- Guards a rotary mower's blades at the sides and rear, and lets the clippings out behind.
- Datum: the spindle's axis and the top face of the deck plate.
- Deck plate: 2.5 mm thick. Its rear is a half circle of 287.5 mm radius, and straight sides run forward from it.
- Front apron: inner face 297.5 mm ahead of the axis, lower edge 60 mm below the datum.
- Blades: 275 mm tip radius, 3,000 rpm, cutting edges 52 mm below the datum. The guard must reach below them.
- Load: the 137 kg mower backs into a stump, about 1,340 N on the lower edge.
- Wet grass, sand and stones.
- One per mower, 300 a year.

The guard has to be closed at blade height yet open to the rear. I put the openings above a continuous band: seven outlets, each 13° wide and 32 mm high, over a band 20 mm high that stands in front of the cutting edges. Webs of about 25 mm between the outlets hold the band off the blades.

It is one strip of 3 mm sheet, cut flat with its outlets and rolled to a U. The outside follows the deck plate's edge, which leaves 9.5 mm between blade tips and skirt. The lower edge is level with the apron, 8 mm below the cutting edges.

The stump decides the steel. I estimate that S355 bears about 1,900 N here, still to be proved by a push test. By its lower yield, S235 would bear only about 1,260 N, and the band could reach the blades.

The part in build123d (millimetres):

```python
"""Deck skirt. Guards the blades behind and at the sides, to 8 mm below them. The webs between its outlets hold the band off the blades when the mower backs into a stump."""

from build123d import *

PLATE_T = 2.5
DECK_R = 287.5
DECK_FRONT = 300
SKIRT_H = 60
SKIRT_T = 3
OUTLETS, OUTLET_ANGLE, OUTLET_WEB, OUTLET_Z = 7, 13, 5, (-40, -8)  # clippings leave to the rear, above the band that guards the blades


def panel(corners):
    """A flat face through corners (x, y, z), or (x, y, z, radius) where one is rounded."""
    face = Face(Wire.make_polygon([tuple(c)[:3] for c in corners]))
    for c in corners:
        if len(tuple(c)) > 3:
            face = face.fillet_2d(c[3], [face.vertices().sort_by_distance(c[:3])[0]])
    return face


def section(profile):
    """Half section (radius, z) of a turned piece, in the XZ plane."""
    return panel([(r, 0, z) for r, z in profile])


front = 2 * PLATE_T - DECK_FRONT
with BuildPart() as skirt:
    with BuildSketch(Plane.XY.offset(-PLATE_T)):
        for r, mode in ((DECK_R, Mode.ADD), (DECK_R - SKIRT_T, Mode.SUBTRACT)):
            with BuildLine():
                Polyline((-r, 0), (-r, front), (r, front), (r, 0))
                ThreePointArc((r, 0), (0, r), (-r, 0))
            make_face(mode=mode)
    extrude(amount=PLATE_T - SKIRT_H)
    cut = section([(DECK_R + way * 2 * PLATE_T, z) for way, z in zip((-1, 1, 1, -1), sorted(OUTLET_Z * 2))])
    for k in range(OUTLETS):
        middle = 90 + (k - (OUTLETS - 1) / 2) * (OUTLET_ANGLE + OUTLET_WEB)
        revolve(cut.rotate(Axis.Z, middle - OUTLET_ANGLE / 2), Axis.Z, OUTLET_ANGLE, mode=Mode.SUBTRACT)

result = skirt.part
```
